Inside each half of a pool robot's brush, a stiff core carries a rubber sleeve. A plug sits in either end; the outer one brings the torque, and the inner one only runs on a pin.

Datum is one end of the core, on the axis; the plugs' shoulders stand 128.5 mm apart. Each plug has a spigot 32.85 mm across at the shoulder that goes 14 mm in and narrows by 0.6° a side, with two opposite keys 4 mm wide and 7.5 mm long that reach a radius of 17.8 mm. The sleeve is as long as the core. Its bore is 35 mm relaxed and may be stretched by up to 7%. It has two opposite keyways, 3.6 mm wide, to a radius of 20 mm.

The brush turns both ways at 110 rpm under water, out of the sun. If it jams, 1.8 N m goes through one core. The sleeve must stay put in use, and still come off by hand with soapy water. Make it suit 60,000 a year, two per robot.

The core is a tube, injection moulded in ABS; there's no sun here and little load.

A tube this long needs draft. If it all ran one way, one end would grip the sleeve far more than the other. I part the mould in the middle, so the outside swells from 36 mm at both ends to 37.3 mm at mid length. The sleeve is stretched by 3 to 7%, most in the middle, and grips both ends alike. Two core pins meet inside, so the wall grows from 1.6 mm at the ends to about 3 mm.

Two ribs along the outside stand 0.7 mm proud and key the sleeve. The plugs' keys enter slots 8 mm deep in each end, turned 90° from the ribs so that they don't cut them. In a jam each plug key pushes with about 52 N on 10 mm², 5 MPa.

The part in FreeCAD (millimetres):

```python
"""Brush core. Its axis is z, and the end that is the datum lies at z = 6.5."""

import math
import FreeCAD as App
import Part
from FreeCAD import Vector

DRAFT = 1  # degrees, on the slots for the plugs' keys
FINE_DRAFT = 0.6  # on the outside, the ribs and the bore
CORE_R = 18
CORE_X = (6.5, 135)
CORE_KEY = 1.4
CORE_BORE = 32.8
PLUG_KEY = 4


def slope(degrees):
    return math.tan(math.radians(degrees))


def oblong(u, v, z):
    """A rectangular wire about the axis, from -u to u and -v to v, at height z."""
    return Part.makePolygon([Vector(-u, -v, z), Vector(u, -v, z), Vector(u, v, z), Vector(-u, v, z), Vector(-u, -v, z)])


def prism(u, v, start, end, draft):
    """An oblong drawn at start and carried along z to end; it narrows on the way."""
    inset = abs(end - start) * slope(draft)
    return Part.makeLoft([oblong(u, v, start), oblong(u - inset, v - inset, end)], True, True)


def cones(end_r, middle_r):
    """Two cones that meet at the parting plane."""
    return [Part.makeCone(end_r, middle_r, middle - start, Vector(0, 0, start)),
            Part.makeCone(middle_r, end_r, end - middle, Vector(0, 0, middle))]


def core_keys():
    u, v = CORE_R + CORE_KEY, 1.7
    return Part.makeLoft([oblong(u - lean, v - lean, start), oblong(u, v, middle), oblong(u - lean, v - lean, end)], True, True)


start, end = CORE_X
middle, lean = (start + end) / 2, (end - start) / 2 * slope(FINE_DRAFT)

lower, upper = cones(CORE_R, CORE_R + lean)
core = lower.multiFuse([upper, core_keys()]).removeSplitter()
for bore in cones(CORE_BORE / 2, CORE_BORE / 2 - lean):
    core = core.cut(bore)
for z, way in ((start, 1), (end, -1)):
    core = core.cut(prism(PLUG_KEY / 2 + 0.15, CORE_R + 2 + 0.15, z, z + way * 8, DRAFT))

result = core
Part.show(result)
```
